Needed: 40 a year of the lower covering for an unmanned aircraft's right wing panel.

Coordinates: x from the aircraft's centreline, y aft from its nose.

- Span: x = 280 to 1060, less 0.1 at each end.
- Inner surface at x = 280, 570, 1060: leading edge y = 479, 587, 770; trailing edge 949, 959, 976; depths at 10, 40, 75% chord 15/19/11, 11/13.5/8, 7/9/5.
- The hinge line passes (570, 878) and runs 6° aft going outward. Behind it the trailing edge rises by 6.4 with the cube of the distance.
- The elevon needs the space outside x = 569, from 1.5 ahead of the hinge line.
- A servo door, 64 x 64 with 4 mm corners, is square to the hinge line. From the point (761, 898) it spans 50 inboard to 14 outboard, and 64 to 128 ahead.
- Ribs stand up to 129 apart, stringers 46 apart along the chord.
- Air load 380 Pa; sun to 40 °C.

This is a shallow shell, about 27 mm deep with its raised trailing edge and nearly 0.8 m long. Vacuum forming suits it: one simple tool serves all 40 a year, and ABS sheet of 0.9 mm comes out at about 0.8. Glass laminate would be lighter, but needs lay-up by hand for each piece.

The stringers make the thin wall possible. Across 46 mm, a strip held at both edges bows about 0.04 mm under 380 Pa. Without them it would span up to 129 mm between ribs, and bending grows with the fourth power of the span.

Sun asks more of the skin than air does. ABS grows by about 0.09 mm per metre and degree, the wooden frame by hardly 0.005. Glued on at 20 °C, the skin would be 0.17% too long for its frame at 40 °C, and a strip 46 mm wide buckles from about 0.1%. So the panel must be glued up at 40 °C, which leaves the skin flat in the sun and taut in the shade.

After forming, a router trims the outline and cuts two openings. The elevon's cut-out follows the hinge line, 1.5 mm ahead of it, with a 2.5 mm radius in its inner corner so that no crack starts there. The door's opening is 65 x 65 mm, which leaves a seam of 0.5 mm all round. Paint gives the outside its colour and keeps sunlight off the ABS.

The part in CadQuery (millimetres):

```python
"""Right bottom skin."""

import math
import cadquery as cq

GLUE = 0.1  # bond line
PLY = 3
SKIN = 0.8
JOINT_X, TIP_X = 280, 1060
ROOT_FRONT, TIP_FRONT = 479, 770
POD_BACK, TIP_BACK = 949, 976
CHORD_STATIONS = (0.1, 0.4, 0.75)
POD_ROWS = [
    (0, 1, POD_BACK, 60, 93, 80, 20, 29, 22),
    (50, 22, POD_BACK, 56, 91, 77, 20, 29, 21.5),
    (100, 92, POD_BACK, 50, 87, 69, 19.5, 29, 20),
    (150, 212, POD_BACK, 42, 75, 53, 19, 28, 17),
    (190, 335, POD_BACK, 32, 54, 32, 17.5, 25, 14.5),
    (220, 420, POD_BACK, 24.5, 35, 18.5, 16, 22, 12.5),
    (250, 463, POD_BACK, 21, 26.5, 13, 15.5, 20, 11.5),
    (JOINT_X, ROOT_FRONT, POD_BACK, 20, 25, 12, 15, 19, 11),
]
KINK_X = 570
KINK = (KINK_X - JOINT_X) / (TIP_X - JOINT_X)
PANEL_ROWS = [
    POD_ROWS[-1],
    (KINK_X, ROOT_FRONT + KINK * (TIP_FRONT - ROOT_FRONT), POD_BACK + KINK * (TIP_BACK - POD_BACK), 14.5, 18, 8.5, 11, 13.5, 8),
    (TIP_X, TIP_FRONT, TIP_BACK, 9.5, 12, 5.5, 7, 9, 5),
]
REFLEX = 6.4
SEAM = 0.5
RIB_X = (363, 447, 566, 695, 810, 925)
CLOSING_RIB = 2
HINGE_Y, HINGE_SWEEP, HINGE_GAP = 878, 6, 1.5
HORN_AT = 192
DOOR = (-50, 14, -128, -64)  # along and across the hinge line, from the point (761, 898) on it


def sin(degrees):
    return math.sin(math.radians(degrees))


def cos(degrees):
    return math.cos(math.radians(degrees))


def tan(degrees):
    return math.tan(math.radians(degrees))


def spaced(a, b, steps):
    return [a + (b - a) * k / steps for k in range(steps + 1)]


def fair(rows, first=None, last=None):
    """A batten through the rows, as a function of their first column; first and last are its end slopes."""
    n, columns = len(rows), range(1, len(rows[0]))
    step = [b[0] - a[0] for a, b in zip(rows, rows[1:])]
    rate = [[(b[c] - a[c]) / h for c in columns] for a, b, h in zip(rows, rows[1:], step)]
    slope = [first or rate[0], *rate[1:], last or rate[-1]]
    for _ in range(40):
        slope[0] = first or [(3 * r - m) / 2 for r, m in zip(rate[0], slope[1])]
        slope[-1] = last or [(3 * r - m) / 2 for r, m in zip(rate[-1], slope[-2])]
        for i in range(1, n - 1):
            g, h = step[i - 1], step[i]
            slope[i] = [(h * (3 * p - a) + g * (3 * q - b)) / (2 * (g + h)) for p, q, a, b in zip(rate[i - 1], rate[i], slope[i - 1], slope[i + 1])]

    def batten(x):
        k = max(i for i in range(n - 1) if rows[i][0] <= x or i == 0)
        h = step[k]
        t = (x - rows[k][0]) / h
        return [(1 + 2 * t) * (1 - t) ** 2 * a + t * (1 - t) ** 2 * h * p + t * t * (3 - 2 * t) * b + t * t * (t - 1) * h * q
                for a, b, p, q in zip(rows[k][1:], rows[k + 1][1:], slope[k], slope[k + 1])]

    batten.slope = slope
    return batten


panel_lines = fair(PANEL_ROWS)
pod_lines = fair(POD_ROWS, [0] * 8, [panel_lines.slope[0][0], 0, *panel_lines.slope[0][2:]])


def station(x):
    return (pod_lines if x <= JOINT_X else panel_lines)(x)


def hinge_y(x, aft=0.0):
    return HINGE_Y + (x - KINK_X) * tan(HINGE_SWEEP) + aft / cos(HINGE_SWEEP)


def inside(x, t):
    """A point on the inside of the skin; t is the root of the chord fraction."""
    front, back, *ordinates = station(x)
    s = t * t
    fullness = sum(h / (math.sqrt(a) * (1 - a)) * math.prod((s - b) / (a - b) for b in CHORD_STATIONS if b != a)
                   for a, h in zip(CHORD_STATIONS, ordinates[3:]))
    y, hinge = front + s * (back - front), hinge_y(max(x, JOINT_X))
    return cq.Vector(x, y, REFLEX * max((y - hinge) / (back - hinge), 0) ** 3 - (GLUE / 2 + t * (1 - s) * fullness))


def normal(x, t):
    along = inside(x + 0.5, t) - inside(x - 0.5, t)
    return along.cross(inside(x, t + 0.001) - inside(x, t - 0.001)).normalized() * -1


def skin_point(x, t, out=0.0):
    """The point of the section at x that lies so far outside the skin's inner face."""
    n = normal(x, t)
    return inside(x, t) + cq.Vector(0, n.y, n.z) * (out / (n.y ** 2 + n.z ** 2))


def contour(x, out):
    steps = [*range(18), *spaced(18, 20, 4)]  # closer where the trailing edge turns up
    points = [skin_point(x, k / 20, out) for k in steps]
    ways = [(skin_point(x, t + 0.005, out) - skin_point(x, t - 0.005, out)) * 5 for t in (0, 1)]
    return cq.Edge.makeSpline(points, tangents=ways, parameters=steps, scale=False)


def shell(x0, x1, wall=SKIN):
    """The skin between two span stations."""
    sections = []
    for x in spaced(x0, x1, max(round((x1 - x0) / 130), 3)):
        outer, inner = contour(x, wall), contour(x, 0)
        end, way = outer.endPoint(), outer.tangentAt(1)
        rim = inner.endPoint() + cq.Vector(0, wall, 0)
        corner = end + way * ((rim - end).y / way.y)
        sections.append(cq.Wire.assembleEdges([
            outer,
            cq.Edge.makeLine(end, corner),
            cq.Edge.makeLine(corner, rim),
            cq.Edge.makeLine(rim, inner.endPoint()),
            inner,
            cq.Edge.makeLine(inner.startPoint(), outer.startPoint()),
        ]))
    return cq.Workplane(obj=cq.Solid.makeLoft(sections))


LINKAGE = cq.Plane(
    origin=(KINK_X + HORN_AT * cos(HINGE_SWEEP), HINGE_Y + HORN_AT * sin(HINGE_SWEEP), 0),
    xDir=(cos(HINGE_SWEEP), sin(HINGE_SWEEP), 0),
    normal=(0, 0, 1),
)
FAR = 150  # past every edge of a section


def elevon_gap():
    """What is cut out of a panel's skins for the elevon."""
    x0, x1 = RIB_X[CLOSING_RIB] + PLY, TIP_X + 20
    return (
        cq.Workplane("XY", origin=(0, 0, -FAR))
        .polyline([(x0, hinge_y(x0, -HINGE_GAP)), (x1, hinge_y(x1, -HINGE_GAP)), (x1, TIP_BACK + 20), (x0, TIP_BACK + 20)])
        .close()
        .extrude(2 * FAR)
        .edges("|Z").edges("<Y")
        .fillet(2.5)
    )


def door_opening(more=0.0, radius=4):
    x0, x1, y0, y1 = DOOR
    return (
        cq.Workplane(LINKAGE)
        .workplane(offset=-FAR)
        .center((x0 + x1) / 2, (y0 + y1) / 2)
        .rect(x1 - x0 + 2 * more, y1 - y0 + 2 * more)
        .extrude(2 * FAR)
        .edges("|Z")
        .fillet(radius)
    )


result = (
    shell(JOINT_X + GLUE, TIP_X - GLUE)
    .cut(elevon_gap())
    .cut(door_opening(SEAM, 4 + SEAM))
)
```
